This part holds a servo lying on its side to the sole of a 2 kg robot's foot. The servo rolls the ankle. Datum: the roll axis where it leaves the case's front face; x along the case toward its tail, y backward, z up.

- Case: x -10 to 30, y 0 to 38.5, z ±10. Both faces have pilots for 2 mm screws at x 14, 21 and 28, z ±7, and one at x 28, z 0. A ridge on the front face, 2 high and 7.6 wide, ends at x 17.8.
- Ankle fork: turns 25° each way on 20 mm discs. The rear disc is 1 mm off the case; the fork's inner faces lie 8 mm before and 5 mm behind it.
- Sole: top face at z -16; M2 screws from below at x 16 and 26, y 8.45 and 30.45, ending at z -12.
- Load: 20 N at the sole's edge, 55 mm from the axis, so 1.1 N m; 1.67 N m at stall.
- 4,000 yearly; dry rooms, many falls.

Only 6 mm lie between sole and case, so the base has to be thin: 2 mm of 5052-H32 leaves 4 mm for nuts and screw ends. The blank is laser cut, two cheeks are bent up, and it is powder coated.

The part runs from x 10.8 to 31.5. Nearer the axis it would meet the rear disc. Each cheek stays 4.2 mm below the centre line, which clears the ridge, and takes the three lower pilots. At x 28 a rounded lug rises to reach the pilot on the centre line. This gives the case a hold at a second height against roll torque.

The cheeks stand 38.9 mm apart. The 0.4 mm of play lets the case in after coating, and the screws then close the rear cheek. A cheek of 2 mm with a low screw head also passes inside the fork, which leaves 5 mm at the rear.

The model, in CadQuery:

```python
"""Foot mount. x counts from the ankle roll axis, y from midway between the cheeks (19.45 behind the case's front face),
and z from the sole's top face (16 below the axis)."""

import cadquery as cq

SHEET, BEND_R = 2, 2
SETBACK = SHEET + BEND_R
SCREW_HOLE = 2.2
BOLT_HOLE = 2.4
CASE_H = 38.5
SEAT_ROWS, SEAT_V = (14, 21, 28), 7
SEAT_HOLES = [(u, v) for u in SEAT_ROWS for v in (-SEAT_V, SEAT_V)] + [(SEAT_ROWS[2], 0)]
SEAT_START, SEAT_END, SEAT_NOTCH = 10.8, 31.5, 4.2  # a plate on the case keeps clear of idler and ridge
FORK_PLAY = 0.4  # of a case between two cheeks, 0.28 after the coat; it lies on the front cheek, and the screws draw in the rear one
HOLDER_LONG = CASE_H + FORK_PLAY + 2 * SHEET
MOUNT_BOLTS = [(u, y) for u in (16, 26) for y in (-11, 11)]
ANKLE_ROLL_Z = 18
CORNER_R = 2

axis = ANKLE_ROLL_Z - SHEET
middle, long, lug = (SEAT_START + SEAT_END) / 2, SEAT_END - SEAT_START, SEAT_END - SEAT_ROWS[2]
notch, lug_start = axis - SEAT_NOTCH, SEAT_ROWS[2] - lug

# the cheeks' outline over the full width, rounded outside the bends
mount = (
    cq.Workplane("XZ")
    .moveTo(SEAT_START, 0)
    .lineTo(SEAT_END, 0)
    .lineTo(SEAT_END, axis)
    .threePointArc((SEAT_ROWS[2], axis + lug), (lug_start, axis))
    .lineTo(lug_start, notch + CORNER_R)
    .tangentArcPoint((lug_start - CORNER_R, notch), relative=False)
    .lineTo(SEAT_START + CORNER_R, notch)
    .tangentArcPoint((SEAT_START, notch - CORNER_R), relative=False)
    .close()
    .extrude(HOLDER_LONG / 2, both=True)
    .edges("|X and <Z")
    .fillet(SETBACK)
)

# the room between the cheeks
room = (
    cq.Workplane("XY", origin=(middle, 0, SHEET))
    .box(long, HOLDER_LONG - 2 * SHEET, axis + lug, centered=(True, True, False))
    .edges("|X and <Z")
    .fillet(BEND_R)
)

bolts = cq.Workplane("XY").pushPoints(MOUNT_BOLTS).circle(BOLT_HOLE / 2).extrude(SHEET)
screws = (
    cq.Workplane("XZ")
    .pushPoints([(u, axis + v) for u, v in SEAT_HOLES if v <= 0])
    .circle(SCREW_HOLE / 2)
    .extrude(HOLDER_LONG / 2, both=True)
)

result = mount.cut(room).cut(bolts).cut(screws)
```
